- Closes the tail end of a conveyor trough and carries the screw's tail bearing. Dimensions start at the screw's axis.
- Trough flange: 450 mm wide, half-round below, top 265 mm up. Eleven M10 bolts: 195 mm out on each side at heights 0, 115 and 230 mm, and five below on a 195 mm radius, 30° apart.
- Outside: flange bearing, 130 mm square, four M14 bolts on a 102 mm square, 40 mm shaft.
- Inside: a 25 mm thick seal plate on the same four bolts. Two tongues, 48 mm wide, reach 104 mm from the axis: one straight down, one behind the seals' grease nipple.
- Nipple: 85 mm left and 23 mm down, seen from outside; greased weekly.
- Dust that passes the seals must not collect at the bearing.
- Load: 1.7 kN across the shaft at a full-torque start (3/16 of 8.5 kN, plus the screw's weight). The shaft slides, so there is no thrust.
- 120 a year, dusty halls.

The dust slot and the grease window have to be closed toward the trough yet useful from outside. The seal plate behind it makes that possible.

It is laser-cut from 6 mm S235 plate and painted. The outline repeats the trough flange, 450 mm wide with a half-round bottom, and has the same eleven 11 mm holes.

The shaft passes a 60 mm hole. From there a slot 30 mm wide runs down to 90 mm below the axis. The bearing ends at 65 mm, so the last 25 mm is open and dust falls out there instead of being held against the bearing. The seal plate's lower tongue covers the slot from inside.

A 20 mm window gives the grease gun access to the nipple. It clears the bearing housing by 10 mm.

Four 16 mm holes take the bearing. With no thrust, the load is small: 1.7 kN / (4 x 14 x 6 mm) = 5 N/mm² on the hole edges.

CAD program (OpenSCAD, mm):

```openscad
// Tail plate, seen from the trough: the origin is on the screw's axis, y points up, and the outer face is at z = 0.

$fn = 96;

PLATE = 6;
CORNER_R = 3;
CLEARANCE_HOLE_10 = 11;
CLEARANCE_HOLE_14 = 16;
TROUGH_RISE = 265;  // from the axis to the top
TROUGH_W = 450;  // over the top flanges
JOINT_R = 195;
JOINT_PITCH = 115;
JOINT_STEP = 30;
SIDE_HOLES = [for (side = [-1, 1], k = [0:2]) [side * JOINT_R, k * JOINT_PITCH]];
BOTTOM_HOLES = [for (a = [JOINT_STEP:JOINT_STEP:180 - JOINT_STEP]) [JOINT_R * cos(a), -JOINT_R * sin(a)]];
JOINT_HOLES = concat(SIDE_HOLES, BOTTOM_HOLES);
SHAFT_HOLE_D = 60;  // clears the shaft by 10 all round
// a slot down from it: what passes the seals falls out under the bearing
DROP_OUT_W = 30;
DROP_OUT_L = 90;
UCF_SQUARE = 102;
UCF_HOLES = [for (i = [-1, 1], j = [-1, 1]) [i * UCF_SQUARE / 2, j * UCF_SQUARE / 2]];
// the seals' nipple, and the end plate's hole for the grease gun
PURGE_R = 88;
PURGE_ANGLE = -15;
PURGE_WINDOW_D = 20;
PURGE_AT = [PURGE_R * cos(PURGE_ANGLE), PURGE_R * sin(PURGE_ANGLE)];

// A half round below the axis, with straight sides up to the trough's top and rounded top corners.
module u_outline(radius) {
    hull() {
        circle(r = radius, $fn = 360);
        for (side = [-1, 1])
            translate([side * (radius - CORNER_R), TROUGH_RISE - CORNER_R])
                circle(r = CORNER_R);
    }
}

// For the trough's flange, the shaft with its drop-out slot, a UCF 208 unit and the seals' nipple.
module end_plate_holes() {
    circle(d = SHAFT_HOLE_D);
    translate([-DROP_OUT_W / 2, -DROP_OUT_L])
        offset(r = CORNER_R)
            offset(delta = -CORNER_R)
                square([DROP_OUT_W, DROP_OUT_L]);
    for (p = JOINT_HOLES)
        translate(p) circle(d = CLEARANCE_HOLE_10);
    for (p = UCF_HOLES)
        translate(p) circle(d = CLEARANCE_HOLE_14);
    translate(PURGE_AT) circle(d = PURGE_WINDOW_D);
}

linear_extrude(height = PLATE)
    difference() {
        u_outline(TROUGH_W / 2);
        end_plate_holes();
    }
```
